Across a car radio's dial moves a red indicator, driven by a sliding carriage. Datum: the indicator's pivot, on the deck it lies on; x right, y rearward.

- Pivot: 3.0 mm post with a clip 1.3 mm above the deck.
- Drive: a 5 mm round rivet head, 1.2 mm high, on the deck at x −14. It slides from y −15.9 to 0.9.
- The tip must cross at least 55 mm, equally to both sides.
- Dial: visible from 2.2 mm above the deck to 20.5 mm below it. The window's inner face is at y −71.3; the dark background's front at y −60.5.
- The arm passes over the background's upper edge, 0.7 mm below the deck.
- A spindle guide stands at x 32.6 and beyond.
- Must not flutter on rough roads; bright red.
- 50,000 a year.

From the pivot, the rivet's path spans 52°. A long arm on the same hub turns that into travel: with 70.5 mm of reach the tip crosses 62 mm, 26° to each side. So the part is a bell crank, its fork 67° from the arm.

I stamp it from 1.2 mm 5052 aluminium and paint it red. It weighs under 2 g; steel would weigh three times as much and shake harder on its pivot.

The arm tapers from 6 mm at the hub to 1.8 mm, then folds down 17 mm in front of the background to form the visible needle. At mid-dial it clears the window by 0.8 mm. The swing carries the tip 7 mm further back at the ends, so parallax grows there.

The fork's slot is 5.1 mm wide and open at its end, as the rivet's distance from the pivot varies between 14 and 21 mm. Its 0.1 mm of play can show as 0.5 mm at the tip.

The part in CadQuery (millimetres):

```python
"""Pointer. A bell crank: the long arm lies along -y, and the fork straddles the carriage's rivet."""

import cadquery as cq
from math import atan2, degrees, radians, sin

KEY_Y = 38
STROKE = 9
T = 1.2
PIVOT_D = 3.1
HEAD_D = 5
TREADLE_Y = KEY_Y + STROKE
SWING = 22.5
ARM_R = 22
THROW = ARM_R * sin(radians(SWING))
CARRIAGE_Y = TREADLE_Y - THROW
GUIDES = [(-11.5, 4.5), (-29, -2.8), (29, -2.8)]  # the first rivet also drives the pointer
POINTER_AT, POINTER_L, POINTER_DROP, POINTER_ANGLE = (2.5, 59), 70.5, 17, 26

fork = degrees(atan2(CARRIAGE_Y + GUIDES[0][1] - POINTER_AT[1], GUIDES[0][0] - POINTER_AT[0])) - POINTER_ANGLE
y = T / 2 - POINTER_L

hub = cq.Workplane("XY").box(10, 10, T, centered=(True, True, False)).edges("|Z").fillet(2)
arm = cq.Workplane("XY").polyline([(-3, 0), (-0.9, y + 5), (0.9, y + 5), (3, 0)]).close().extrude(T)

slot = cq.Workplane("XY").center(23.5, 0).slot2D(20 + HEAD_D + 0.1, HEAD_D + 0.1).extrude(T)
prongs = (
    cq.Workplane("XY")
    .box(25, 10, T, centered=(False, True, False))
    .edges("|Z")
    .fillet(1)
    .cut(slot)
    .rotate((0, 0, 0), (0, 0, 1), fork)
)

# Sheet bent down at the tip; the inside radius is T
tip = (
    cq.Workplane("YZ", origin=(-0.9, 0, 0))
    .polyline([
        (y + 5, T),
        (y - T / 2, T),
        (y - T / 2, -POINTER_DROP),
        (y + T / 2, -POINTER_DROP),
        (y + T / 2, 0),
        (y + 5, 0),
    ])
    .close()
    .extrude(1.8)
    .edges("|X")
    .edges(cq.selectors.NearestToPointSelector((0, y + T / 2, 0)))
    .fillet(T)
    .edges("|X and <Y and >Z")
    .fillet(2 * T)
)

pointer = (
    hub.union(arm)
    .union(prongs)
    .edges("|Z")
    .edges(cq.selectors.NearestToPointSelector((-3, -7, T / 2)))
    .fillet(1.5)
    .cut(cq.Workplane("XY").circle(PIVOT_D / 2).extrude(T))
    .union(tip)
)

result = pointer
```
